- Grips one blade in each half of a twin 15 A outlet and joins both to a bus. Datum: midway between the blades, on the plastic floor; mm.
- Blades: x = ±19.45, y = 0, in the x-z plane, 6.35 wide, 1.4 to 1.65 thick; tips come down to z = 7.5.
- Two blades together must hold at least 13 N; a whole plug, with ground, at most 67 N.
- Bus: 2 mm wire along x at y = 2.3, z = -5.2, soldered; the floor is open for a tail to it from x = 26.1 to 30.1.
- Room: y = -3.3 to 7.8 at the blades, but only to 3.45 above z = 16, where a wall stops the outer leaf; -0.15 to 4.75 between them. Side walls, as near as 3.7 to each blade's middle, reach down to z = 1.
- 15 A may flow to either blade, with a rise of 30 K at most.
- Line and neutral sides are the same, turned end for end.
- 320,000 a year.

Spring and conductor in one piece means phosphor bronze, and this quantity suits a progressive die. The sheet is 1 mm thick.

The bar between the blades is 4.6 mm wide. To the far blade it has about 1.4 mΩ, so 15 A loses 0.3 W. The rise is estimated at 22 K and still has to be tested.

At each blade two leaves, 7 mm wide, rise from the bar's edges and lean in to a throat 16 mm up, then flare to catch the blade. The room lies mostly on one side, so the outer leaf starts further off and leans more.

The throat rests 0.2 mm open. I estimate 18 N on the thinnest blade, so two blades hold 2 x 2 x 18 x 0.2 = 14 N at low friction. That is a narrow margin, to be tested.

The leaves bend at a 2 mm radius. The tail bends at 3 mm, because that bend lies along the grain. Its 2.2 mm hole takes the bus wire.

The part in CadQuery (millimetres):

```python
"""Contact strip."""

from math import asin, atan2, copysign, cos, hypot, pi, radians, sin, tan
import cadquery as cq

PAIR = 38.9
OUTLETS = (-PAIR / 2, PAIR / 2)
FLOOR_Z = -21.1  # this and BUS_Z are measured from the inner side of the panel that holds the outlet; the part itself has the floor at z = 0
STRIP_T, SPRING_R, FLARE, FLARE_L = 1, 2, 30, 2  # phosphor bronze, bent round SPRING_R thicknesses
LEAF_ROOTS, LEAF_W, LEAF_H, BLADE_GAP = (0, 4.6), 7, 16, 0.2  # 18 N on the thinnest blade (1.4), 21 N and half their yield on the thickest
BAR_W, BAR_Y, BAR_STUB = sum(LEAF_ROOTS), (LEAF_ROOTS[1] - LEAF_ROOTS[0]) / 2, 3
BAR_START, BAR_END = OUTLETS[0] - LEAF_W / 2, OUTLETS[1] + LEAF_W / 2 + BAR_STUB
BUS_HOLE = 2.2
BUS_Z = -26.3
TAIL_TIP, TAIL_R = 3.2, 3  # this bend lies along the bronze's grain
TAIL_L = FLOOR_Z - BUS_Z + TAIL_TIP


def bent_side(points, radius, offset):
    """Start, bends (three points each) and end of a line beside a filleted polyline."""
    points = [cq.Vector(*p) for p in points]
    ways = [(b - a).normalized() for a, b in zip(points, points[1:])]
    normals = [cq.Vector(-w.y, w.x) for w in ways]
    bends = []
    for i, corner in enumerate(points[1:-1]):
        before, after = normals[i], normals[i + 1]
        middle = (before + after).normalized()
        r = copysign(radius, ways[i].cross(ways[i + 1]).z)  # positive for a bend to the left
        centre = corner + middle * (r / middle.dot(before))
        bends.append([(centre - n * (r - offset)).toTuple()[:2] for n in (before, middle, after)])
    start = (points[0] + normals[0] * offset).toTuple()[:2]
    end = (points[-1] + normals[-1] * offset).toTuple()[:2]
    return start, bends, end


def bent(workplane, points, thickness, radius):
    """Section of sheet along its middle line."""
    start, bends, end = bent_side(points, radius + thickness / 2, thickness / 2)
    section = workplane.moveTo(*start)
    for a, b, c in bends:
        section = section.lineTo(*a).threePointArc(b, c)
    section = section.lineTo(*end)

    start, bends, end = bent_side(points, radius + thickness / 2, -thickness / 2)
    section = section.lineTo(*end)
    for a, b, c in reversed(bends):
        section = section.lineTo(*c).threePointArc(b, a)
    return section.lineTo(*start).close()


def leaf_line(thickness, root, height, gap):
    """Middle line of a leaf that rises from its root, leans in to the throat, then flares."""
    radius, flare = (SPRING_R + 0.5) * thickness, radians(FLARE)
    throat = (gap + thickness) / 2 + radius  # centre of the throat's bend
    run, rise = throat - root, height - thickness / 2 - radius
    lean = asin(2 * radius / hypot(run, rise)) - atan2(run, rise)
    setback = radius * tan((lean + flare) / 2)
    y, z = throat - radius * cos(flare), height + radius * sin(flare)
    return [(root + radius * tan(pi / 4 + lean / 2), thickness / 2), *[(y + s * sin(flare), z + s * cos(flare)) for s in (-setback, FLARE_L)]]


def jaws(workplane, thickness, roots, height, gap):
    """Section of two leaves and the web between their roots."""
    left, right = (leaf_line(thickness, root, height, gap) for root in roots)
    return bent(workplane, [(-y, z) for y, z in reversed(left)] + right, thickness, SPRING_R * thickness)


def tail_line(end, thickness, radius):
    """Middle line of a solder tail that bends down from the end of a bar."""
    x = end + radius + thickness / 2
    return [(end - 1, thickness / 2), (x, thickness / 2), (x, -TAIL_L)]


def solder_tail(end, y, width, thickness, radius):
    tail = bent(cq.Workplane("XZ", origin=(0, y, 0)), tail_line(end, thickness, radius), thickness, radius)
    hole = (
        cq.Workplane("YZ", origin=(end, y, TAIL_TIP - TAIL_L))
        .circle(BUS_HOLE / 2)
        .extrude(radius + 2 * thickness)
    )
    return tail.extrude(width / 2, both=True).cut(hole)


strip = cq.Workplane("XY", origin=(BAR_START, BAR_Y, 0)).box(
    BAR_END - BAR_START, BAR_W, STRIP_T, centered=(False, True, False)
)
for x in OUTLETS:
    section = jaws(cq.Workplane("YZ", origin=(x, 0, 0)), STRIP_T, LEAF_ROOTS, LEAF_H, BLADE_GAP)
    strip = strip.union(section.extrude(LEAF_W / 2, both=True))
strip = strip.union(solder_tail(BAR_END, BAR_Y, BAR_W, STRIP_T, TAIL_R))

result = strip
```
